- Job: the foot of a runway post on a coating line. It spreads the post's load on a concrete floor and holds the post upright.
- Post: square tube, 60 mm outside with a 3 mm wall, standing upright on the middle of the part. It is open at its lower end and can collect water.
- Load from the post: 2.5 kN down, together with 400 N sideways at 1,500 mm above the floor, from any side.
- Surroundings: rinse water and splashed bath liquid, all year.
- Needed: 880 a year.

The side load matters most: 400 N × 1.5 m = 600 N m at the floor. I use a 150 mm square of stainless 304, which stands the wet floor without paint.

Four 13.5 mm holes on a 110 mm square take M12 anchors and leave room round the post for its weld and for a spanner. With the plate tipping about its edge, the two far anchors pull (600,000 − 2,500 × 75) / 130 = 3.2 kN together.

The floor then pushes up with 5.7 kN at the near edge, 45 mm from the post's face. At 8 mm thickness that gives 5,700 × 45 / 1,600 = 160 MPa. A 6 mm plate would see 285 MPa, beyond the yield of 304.

A fifth hole of the same size, in the middle, drains the post. All holes are cut with the outline on the laser, so nothing is drilled.

CAD program (CadQuery, mm):

```python
"""Floor plate. Four anchor holes, and a drain under the post."""

import cadquery as cq

CLEAR = {3: 3.2, 4: 4.5, 5: 5.5, 6: 6.6, 8: 9, 10: 11, 12: 13.5, 14: 15.5, 18: 18.5, 22: 22.5}  # clearance holes
FOOT_SIZE, FOOT_T, ANCHOR_PITCH = 150, 8, 110

d = CLEAR[12]

result = (
    cq.Workplane("XY")
    .box(FOOT_SIZE, FOOT_SIZE, FOOT_T, centered=(True, True, False))
    .faces(">Z")
    .workplane(origin=(0, 0, FOOT_T))
    .rarray(ANCHOR_PITCH, ANCHOR_PITCH, 2, 2)
    .hole(d)
    .faces(">Z")
    .workplane(origin=(0, 0, FOOT_T))
    .hole(d)
)
```
